This panel fills the opening in a sewing table's top and carries the machine, either flush or lowered. Datum: the opening's centre, with the panel raised; x to the right, y to the back.

- Opening 603 x 318 mm with 5 mm corner radii, in an 18 mm top. The upper faces must be level.
- The guide lets the panel wander up to 1 mm.
- Four pads bear underneath at x = -208 and 216, y = ±129. Each has a locating pin 3.8 mm thick and 12 mm long, and two screws at 15 mm to either side in x.
- A hook at each end is screwed on at x = ±231.5 and ±287.5, y = 18.5, and holds the panel up.
- All screws are 4.2 mm and enter 14 mm.
- Load 200 N, at worst in the middle. One hand lifts the empty panel.
- 20,000 a year.

The same thickness as the top makes the faces level without packing, so this is 18 mm MDF, painted. At 599 x 314 mm it has 2 mm of gap a side, twice the guide's wander. Its 3 mm corners keep that gap round the opening's 5 mm ones.

With 200 N in the middle it sags about 2 mm between its ends (200 x 599³ / (48 x 3,000 x 152,600)). A 25 mm board would sag 0.7 mm, but weigh 3.5 kg instead of 2.5 kg, and a hand has to lift it. I accept the sag.

All holes are blind and open on the underside, so a router drills and cuts the panel in one set-up and the machine's side stays whole. Pilots are 3 mm wide and 15.5 mm deep: 1.5 mm beyond the screw's tip, with 2.5 mm of board left. The pin holes are 4 mm wide and 13 mm deep.

CAD program (CadQuery, mm):

```python
"""Platform."""

from math import asin, cos, degrees, radians
import cadquery as cq

BOARD = 18
OPENING_W, OPENING_D, OPENING_R, GAP = 603, 318, 5, 2
PLATFORM_W, PLATFORM_D = OPENING_W - 2 * GAP, OPENING_D - 2 * GAP
PILOT, PILOT_DEPTH = 3, 15.5
TUBE = 30
ROD = 8
SCREW_LINE = 13.5
CRANK = 180
CRANK_X = (-388, 36)
SADDLE_PITCH = 30
SADDLE_Y = 129
PAD = 6
PAD_PIN_L = 12
PAD_HOLE = 4
CRANK_DEPTH = PAD + ROD / 2  # under the platform, which lies on the cranks by its pads


def crank_angle(drop):
    """The cranks' slope below level with the platform so far down."""
    return degrees(asin((drop + CRANK_DEPTH - TUBE / 2) / CRANK))


REACH_UP = CRANK * cos(radians(crank_angle(0)))
HOOK_Y = 5
HOOK_FOOT = 76
HOOK_PITCH = 56


def pair(pitch, y=0):
    return [(-pitch / 2, y), (pitch / 2, y)]


HOOK_SPAN = (-HOOK_FOOT, -4)
HOOK_SCREWS = [(sum(HOOK_SPAN) / 2 + x, y) for x, y in pair(HOOK_PITCH, SCREW_LINE)]
CRANK_SADDLES = [(x + REACH_UP, y) for x in CRANK_X for y in (-SADDLE_Y, SADDLE_Y)]

HOOK_SEATS = [(side * (PLATFORM_W / 2 + x), HOOK_Y + y) for side in (-1, 1) for x, y in HOOK_SCREWS]
SADDLE_SEATS = [(px + x, py + y) for px, py in CRANK_SADDLES for x, y in pair(SADDLE_PITCH)]
PLATFORM_PILOTS = HOOK_SEATS + SADDLE_SEATS

result = (
    cq.Workplane("XY")
    .box(PLATFORM_W, PLATFORM_D, BOARD, centered=(True, True, False))
    .edges("|Z")
    .fillet(OPENING_R - GAP)
    .cut(cq.Workplane("XY").pushPoints(CRANK_SADDLES).circle(PAD_HOLE / 2).extrude(PAD_PIN_L + 1))
    .cut(cq.Workplane("XY").pushPoints(PLATFORM_PILOTS).circle(PILOT / 2).extrude(PILOT_DEPTH))
)
```
